Design a mower's hanging deck, 1,000 a year. It carries a 15 kg engine, shields a 500 mm blade 100 mm below its top face, and hangs 41 kg in all. Positions run from the engine's axis, x forward, y left. Engine: 50 mm spigot, three M8 on a 203 mm circle, one dead ahead; 22 mm exhaust at (225, -122). Hanger tenons, 30 x 12: x 267.4 and -65.6, y ±255.5. Generator: pulley and bolt heads 94 mm across, sliding 28 mm about (-194.3, 0); M6 at x -232.3 and -156.3, y ±86. Belt guard: M6 at x -108 and 116, y ±67. Regulator: M6 at (-223, 126) and (-223, 230). Relay and cable clamp: M5 at (-84, -132) and (-211, -219). Flap rods, M6 ends: x 346 and -366, 12 mm below the top. Body plates stand 592 mm apart. Ribs of 3 mm sheet, 40 mm deep, are welded under the top: two at y ±105, from the rear wall forward to a third that runs from skirt to skirt at x 136. Expect stones and wet grass.

One blank of 3 mm S235 makes top, skirts, front lip and rear wall, so the walls join the top without welds. It is laser-cut with all its holes and then bent, the front lip first. The bare 3 mm top is too soft for the engine; the welded ribs box in its seat and lift its bounce above the running speed.

At 560 mm wide it leaves 16 mm to each body plate and 27 mm between blade tip and skirt. The skirts hang 107 mm, 7 mm below the cut. At the rear a fixed wall leans in 22 degrees and ends 5 mm below the blade, so stones meet steel even when the flap swings. The skirts run on into ears that hold the flap rods.

The generator's opening is a slot 104 mm wide and 132 mm long, which lets it slide. The exhaust gets a 32 mm hole, 5 mm clear all round. M5 and M6 fixings use pressed-in nuts, because 3 mm is too thin to tap. The tenon slots have 0.4 mm of play lengthwise and 0.8 mm across, and place the hangers for welding. Cut edges are broken 0.3 mm.

The part in build123d (millimetres):

```python
"""Deck, fully raised. x forward, y left, z up from the floor; the engine's axis is at x = -34, y = 0, and the top face at z = 250."""

import math
from build123d import *

RIGHT, LEFT = SIDES = (-1, 1)
X, Y, Z = Vector(1, 0, 0), Vector(0, 1, 0), Vector(0, 0, 1)


def polar(centre, radius, angle):
    """The point at a radius from a centre, at an angle from the first axis."""
    return centre[0] + radius * math.cos(math.radians(angle)), centre[1] + radius * math.sin(math.radians(angle))


def heading(a, b):
    return math.degrees(math.atan2(b[1] - a[1], b[0] - a[0]))


M6_HOLE = 7
M8_HOLE = 9
CLINCH_HOLE = {4: 5.4, 5: 6.4, 6: 8.7}  # seats of self-clinching nuts
EDGE_BREAK = 0.3  # on both faces of the sheets that are too large to tumble: their blanks are brushed before bending
RELIEF = 0.5  # a panel's edge stands back from the bend of its side flange
REGULATOR_AT = (-257, 178)
REGULATOR_SPAN = 104
KILL_RELAY_AT = (-140, -132)
KILL_RELAY_SCREW = 22
DECK_CLIP_AT = (-245, -205)
DECK_CLIP_SCREW = 14
FRONT_PIVOT, REAR_PIVOT = (388, 310), (55, 310)
LEVER_Y = 247
ARM_ANGLE, ARM_R = 170, 157
BUSH_FLANGE = 1
HANGER_PLAY = 1.5
PIVOTS = (FRONT_PIVOT, REAR_PIVOT)
LINK_PINS = [polar(pivot, ARM_R, ARM_ANGLE) for pivot in PIVOTS]
HANGER_Y = LEVER_Y + HANGER_PLAY + BUSH_FLANGE
HANGER_T = 12
HANGER_TENON = 30
DECK_T, DECK_R, DECK_Y, DECK_Z, SKIRT_Z = 3, 3, 280, 250, 143
DECK_BEND, TENON_PLAY = DECK_T + DECK_R, 0.2
DECK_REAR, DECK_FRONT, FRONT_LIP, REAR_WALL_LEAN, REAR_WALL_Z = -381, 290, 30, 22, 145  # the fixed rear wall reaches below the blade
REAR_WALL_FOOT = (DECK_REAR + (DECK_Z - REAR_WALL_Z) * math.tan(math.radians(REAR_WALL_LEAN)), REAR_WALL_Z)
REAR_FLAP_AT = (-400, 238)
FRONT_FLAP_AT = (312, 238)
LIP_EDGE = (DECK_FRONT, DECK_Z - FRONT_LIP)
ENGINE_X = -34
ENGINE_PCD, ENGINE_PILOT = 203, 50
EXHAUST_AT = (225, -122)
EXHAUST_HOLE = 32
BELT_CENTRES = 200.3
GENERATOR_X = ENGINE_X - BELT_CENTRES
GENERATOR_BOLTS = (76, 172)
GENERATOR_OPENING = 104
BELT_ADJUST = (-8, 20)  # back to tension the belt, forward to lift it off
ADJUST_X, ADJUST_L = GENERATOR_X + sum(BELT_ADJUST) / 2, BELT_ADJUST[1] - BELT_ADJUST[0]
GUARD_BOLTS = [(x, y) for x in (-142, 82) for y in (-67, 67)]
ENGINE_BOLTS = [polar((ENGINE_X, 0), ENGINE_PCD / 2, angle) for angle in (0, 120, 240)]
DECK_CLIP_HOLE = (DECK_CLIP_AT[0], DECK_CLIP_AT[1] - DECK_CLIP_SCREW)
KILL_RELAY_HOLE = (KILL_RELAY_AT[0] + KILL_RELAY_SCREW, KILL_RELAY_AT[1])
PLATE_BOLTS = [(ADJUST_X + a * GENERATOR_BOLTS[0] / 2, b * GENERATOR_BOLTS[1] / 2) for a in SIDES for b in SIDES]


def outline(*corners):
    """A face through (x, y) corners; a third number rounds that corner."""
    points, arcs, edges = [Vector(c[0], c[1]) for c in corners], [], []
    for before, here, after, corner in zip(points[-1:] + points, points, points[1:] + points[:1], corners):
        a, b, r = (before - here).normalized(), (after - here).normalized(), corner[2] if len(corner) > 2 else 0
        half = math.radians(a.get_angle(b)) / 2
        arcs.append((here + a * r / math.tan(half), here + (a + b).normalized() * (r / math.sin(half) - r), here + b * r / math.tan(half)) if r else (here,))
    for arc, following in zip(arcs, arcs[1:] + arcs[:1]):
        if len(arc) == 3:
            edges.append(Edge.make_three_point_arc(*arc))
        if (following[0] - arc[-1]).length > 1e-6:
            edges.append(Edge.make_line(arc[-1], following[0]))
    return Face(Wire(edges))


def folded(line, t, r):
    """The section of a folded sheet: the line is one face, and the metal lies to its right. A third number is that bend's own radius."""
    ways = [heading(a, b) for a, b in zip(line, line[1:])]
    near, far = [line[0]], [polar(line[0], t, ways[0] - 90)]
    for point, way_in, way_out in zip(line[1:], ways, ways[1:]):
        turn = (way_out - way_in + 180) % 360 - 180
        inner = point[2] if len(point) > 2 else r
        near.append((*point[:2], inner + t * (turn < 0)))
        far.append((*polar(point, t / math.cos(math.radians(turn / 2)), way_in + turn / 2 - 90), inner + t * (turn > 0)))
    return outline(*near, line[-1], polar(line[-1], t, ways[-1] - 90), *far[::-1])


def flange(origin, along, down, inward, corners, t, r, relief=0):
    """A flange bent square off a panel. Corners are (along the bend, depth), from one end of the bend to the other; relief: the flat between bend and panel."""
    start, end = corners[0][0], corners[-1][0]
    with BuildPart() as leg:
        with BuildSketch(Plane(origin + along * start + (down + inward) * (r + t), x_dir=-down, z_dir=down.cross(inward))):
            Circle(r + t)
            Circle(r, mode=Mode.SUBTRACT)
            Rectangle(2 * (r + t), 2 * (r + t), align=Align.MIN, mode=Mode.INTERSECT)
            if relief:
                with Locations((r, 0)):
                    Rectangle(t, relief, align=(Align.MIN, Align.MAX))
        extrude(amount=end - start, dir=along)
        with BuildSketch(Plane(origin, x_dir=along, z_dir=along.cross(down))):
            add(outline((start, r + t), *corners, (end, r + t)))
        extrude(amount=t, dir=inward)
    return leg.part


def cut_edges(sheet, t, holes=False):
    """The sharp edges of a sheet's outline and cut-outs, on both its faces. holes: also those of its round holes, where no screw or nut covers them."""
    normals = {}
    for face in sheet.faces():
        for edge in face.edges():
            normals.setdefault(edge, []).append(face.normal_at(edge @ 0.5))
    return [edge for edge, ways in normals.items() if ways[0].dot(ways[-1]) < 0.999 and (holes or not edge.is_closed) and abs(edge.length - t) > 0.001]


def pair(centre, spacing):
    return [(centre[0], centre[1] + a * spacing / 2) for a in SIDES]


REGULATOR_BOLTS = pair(REGULATOR_AT, REGULATOR_SPAN)
brushed = True

rear, front, depth = REAR_FLAP_AT[0], FRONT_FLAP_AT[0], DECK_Z - SKIRT_Z
ear = [(31, 8), (20, 8), (10, 1, 3), (-11, 1, 8), (-11, 24, 8), (12, 24, 3)]  # inward from a flap's rod, and depth
skirt = [*[(rear + x, *rest) for x, *rest in ear], (-384, 52, 10), (-340, depth, 20), (front - 12, depth, 20), *[(front - x, *rest) for x, *rest in ear[::-1]]]
with BuildPart() as deck:
    with BuildSketch(Plane.XZ):
        add(folded([REAR_WALL_FOOT, (DECK_REAR, DECK_Z), (DECK_FRONT, DECK_Z), LIP_EDGE], DECK_T, DECK_R))
    extrude(amount=DECK_Y - DECK_BEND - RELIEF, both=True)
    for side in SIDES:
        add(flange(Vector(0, side * DECK_Y, DECK_Z), X, -Z, Y * -side, skirt, DECK_T, DECK_R, RELIEF))
    with BuildSketch(Plane.XY.offset(DECK_Z)):
        with Locations((ENGINE_X, 0)):
            Circle(ENGINE_PILOT / 2 + 0.25)
        with Locations(*ENGINE_BOLTS):
            Circle(M8_HOLE / 2)
        with Locations((ENGINE_X + EXHAUST_AT[0], EXHAUST_AT[1])):
            Circle(EXHAUST_HOLE / 2)
        with Locations((ADJUST_X, 0)):
            SlotCenterToCenter(ADJUST_L, GENERATOR_OPENING)
        with Locations(*PLATE_BOLTS, *GUARD_BOLTS, *REGULATOR_BOLTS):
            Circle(CLINCH_HOLE[6] / 2)
        with Locations(DECK_CLIP_HOLE, KILL_RELAY_HOLE):
            Circle(CLINCH_HOLE[5] / 2)
        with Locations(*[(pin[0], side * (HANGER_Y + HANGER_T / 2)) for pin in LINK_PINS for side in SIDES]):
            Rectangle(HANGER_TENON + 2 * TENON_PLAY, HANGER_T + 4 * TENON_PLAY)
    extrude(amount=-DECK_T, mode=Mode.SUBTRACT)
    with BuildSketch(Plane.XZ):
        with Locations(FRONT_FLAP_AT, REAR_FLAP_AT):
            Circle(M6_HOLE / 2)
    extrude(amount=DECK_Y, both=True, mode=Mode.SUBTRACT)
    if brushed:
        chamfer(cut_edges(deck.part, DECK_T), EDGE_BREAK)

result = deck.part
```
